Inside a hollow piston rod, this tube keeps two air lines apart: the air that closes a gripper's jaw flows through it, and the air that opens the jaw flows round it. The rod has an 8 mm bore and is 118.5 mm long. The tube starts flush with the rod's piston end and runs 7 mm past its other end, into a seat in the end plate. A sealing bush 4 mm long, with a 5.1 mm bore, is fixed on each end of the tube. Either line reaches 7 bar, and closing at full speed takes 0.78 litres a second at pressure. Nothing moves once it is fitted. Each gripper has two tubes, so 80 are made a year.

The tube has to split an 8 mm bore between two air lines, so its wall must be thin. Drawn brass tube, 5 mm outside and 4 mm inside, is sold to size and only needs sawing; it doesn't rust, and the bushes can be glued to it.

The 4 mm bore has 12.6 mm², so the closing air runs at 780,000 / 12.6 = 62 m/s. The ring outside is left with 31 mm². At 7 bar the 0.5 mm wall sees 0.7 × 2 / 0.5 = 3 MPa.

The length is 118.5 + 7 = 125.5 mm. The ends are plain, because the bushes carry the seals, and the 5.1 mm bushes leave 0.05 mm all round for the glue.

CAD program (FreeCAD, mm):

```python
"""Feed tube."""

import FreeCAD as App
import Part
from FreeCAD import Vector

END_X = 197
ROD_CHAMBER = 17
JAW_X = 13
JAW_L = 104
ROD_CAP_T = 4.5
PISTON_L = 14
BUFFER_PROUD = 1
PISTON_X = JAW_X + JAW_L - ROD_CAP_T - BUFFER_PROUD - PISTON_L
BOSS_L = 5
ROD_X = PISTON_X - BOSS_L
FEED_D, FEED_BORE = 5, 4  # feeds the inboard chamber
FEED_BUSH_L = 4
FEED_L = END_X + ROD_CHAMBER + FEED_BUSH_L - ROD_X

tube = Part.makeCylinder(FEED_D / 2, FEED_L)
tube = tube.cut(Part.makeCylinder(FEED_BORE / 2, FEED_L))

result = tube
Part.show(result)
```
